- Job: hold the right-angle reducer that drives a gantry's toothed belt.
- Datum: the reducer's output axis, horizontal, at the reducer's mounting face.
- Reducer: 140 square flange, 15 thick; pilot 100 diameter, 10 high; four M10 screws on a 116 square, put in from the reducer's side.
- Bridge frame to weld to: a vertical face 120 to the left of the axis, and a horizontal plate 210 below it, which reaches 50 to the right of it.
- The motor's flange starts 172 above the axis and overlaps the mounting plane, so stay below it.
- The pulley starts 28 in front of the mounting face.
- Load: belt pull of 6 kN to the right, centred 60 in front of the mounting face.
- Indoors, wood dust. 12 a year.

Two faces of the frame meet in a corner beside the reducer, so a flat plate can be welded along two edges and needs no ribs. The belt pulls mostly in the plate's own plane, its stiff direction.

I use 15 mm S235. That gives the M10 screws 15 mm of thread without nuts behind, takes the whole 10 mm pilot, and leaves 13 mm to the pulley. The belt's centre lies 52.5 from the plate's middle, which makes 315 Nm. Across the line of the left screws, 280 x 15²/6 = 10,500 mm³ remain, so the stress is 30 MPa even if the lower weld gives no help.

The plate measures 215 x 300 and ends 90 above the axis, well under the motor's flange. The outline is laser-cut. The pilot bore is finished on the mill, because it centres the reducer.

The part in CadQuery (millimetres):

```python
"""Drive bracket."""

import cadquery as cq

BRIDGE_L = 5720
BRIDGE_TOP = 2780
BEAM_W, BEAM_H = 200, 350
BEAM_Z = BRIDGE_TOP - BEAM_H
END_X = (BRIDGE_L - BEAM_W) / 2
INNER_X = END_X - BEAM_W / 2
CASE_PILOT = 100
CASE_GRID = 116
MOUNT_T = 15
BELT_Z = 2640
PULLEY_X = -2540
BRACKET_OUT, BRACKET_UP = 95, 90


def reducer_mount(left, right, under, over):
    """A plate that centres a reducer by its pilot; the origin is on the reducer's axis."""
    return (
        cq.Workplane("XY")
        .box(right - left, MOUNT_T, under + over, centered=False)
        .translate((left, 0, -under))
        .edges("|Y")
        .fillet(3)
        .faces("<Y")
        .workplane(origin=(0, 0, 0))
        .hole(CASE_PILOT)
        .rarray(CASE_GRID, CASE_GRID, 2, 2)
        .hole(10)
    )


def make_drive_bracket():
    return reducer_mount(-INNER_X - PULLEY_X, BRACKET_OUT, BELT_Z - BEAM_Z, BRACKET_UP)


result = make_drive_bracket()
```
